On each side of the lower leg, a leg exerciser has a tube that holds a sliding rod for the foot. All distances are from the knee's axis. The tube sits in a 16.2 mm socket between 30 and 52 mm, with a 3 mm cross pin at 36. A stainless lug is welded under it at 87 mm, and a collar of 16.2 mm bore encloses it from 210 to 275 mm. The rod is 12 mm in diameter and, pushed right in, reaches back to 31 mm, where its forked end straddles the cross pin. Two plastic liners, 13 mm outside and 10 mm long, guide it, the deeper one ending 38 mm inside the tube's mouth. An M6 knob and an M3 stop screw reach the rod from opposite sides at 257 mm. If a fault drives the knee on its end stop, the tube bends with up to 59 N m at the collar's mouth and 54 N m at the lug. Output is 800 tubes a year.

The rod needs a free way almost to the knee, so the bore must exceed 12 mm along the whole tube. A cold-drawn 304 tube of 16 x 1.8 mm gives 12.4 mm, fits both sockets and welds to the lug. It is sawn to 245 mm, from the socket's floor at 30 mm to the collar's end at 275.

The section modulus is 257 mm³, so a fault puts 59,000 / 257 = 230 MPa on the tube at the collar and about 210 at the lug, where welding has softened the steel. That is near its proof stress there, so the welded tube needs a load test.

The mouth is reamed to 13 mm for 38 mm, which seats both liners and makes a shoulder for the deeper one. The wall there is still 1.5 mm, and the collar encloses it. A small countersink leads the liners in.

At 257 mm the knob's stud passes through a 6.6 mm hole and the stop screw through one of 3.4 mm, so neither thread bears on the thin wall. A 3 mm hole at 36 mm takes the cross pin.

The model, in CadQuery:

```python
"""Calf tube: x runs from the knee's axis toward the foot, z level and out to the knob, so the lug underneath is square to the holes."""

import cadquery as cq

TUBE_D = 16
SLIDE_WALL, LINER_D, LINER_SEAT = 1.8, 13, 38  # cold-drawn tube, in which the rod slides on two plastic liners
KEEPER_D = 3
SPRING_PIN_D = 3
SOCKET_FLOOR = 30
SOCKET_PIN = 36
CALF_END, CALF_KNOB = 275, 257
CLEARANCE = {2: 2.4, 3: 3.4, 4: 4.5, 5: 5.5, 6: 6.6}


def side_tube(end, wall):
    """A tube along x that is pinned in a knee socket."""
    return (
        cq.Workplane("YZ")
        .workplane(offset=SOCKET_FLOOR)
        .circle(TUBE_D / 2)
        .circle(TUBE_D / 2 - wall)
        .extrude(end - SOCKET_FLOOR)
        .copyWorkplane(cq.Workplane("XY", origin=(SOCKET_PIN, 0, TUBE_D)))
        .hole(SPRING_PIN_D, 2 * TUBE_D)
    )


CALF_MOUTH = cq.Workplane("YZ", origin=(CALF_END, 0, 0))

tube = (
    side_tube(CALF_END, SLIDE_WALL)
    .copyWorkplane(CALF_MOUTH)
    .cskHole(LINER_D, LINER_D + 0.8, 90, depth=LINER_SEAT)
    .copyWorkplane(cq.Workplane("XY", origin=(CALF_KNOB, 0, 0)))
    .hole(CLEARANCE[KEEPER_D], TUBE_D)
    .copyWorkplane(cq.Workplane("XY", origin=(CALF_KNOB, 0, TUBE_D)))
    .hole(CLEARANCE[6], TUBE_D)  # the knob's stud reaches the rod here
)

result = tube
```
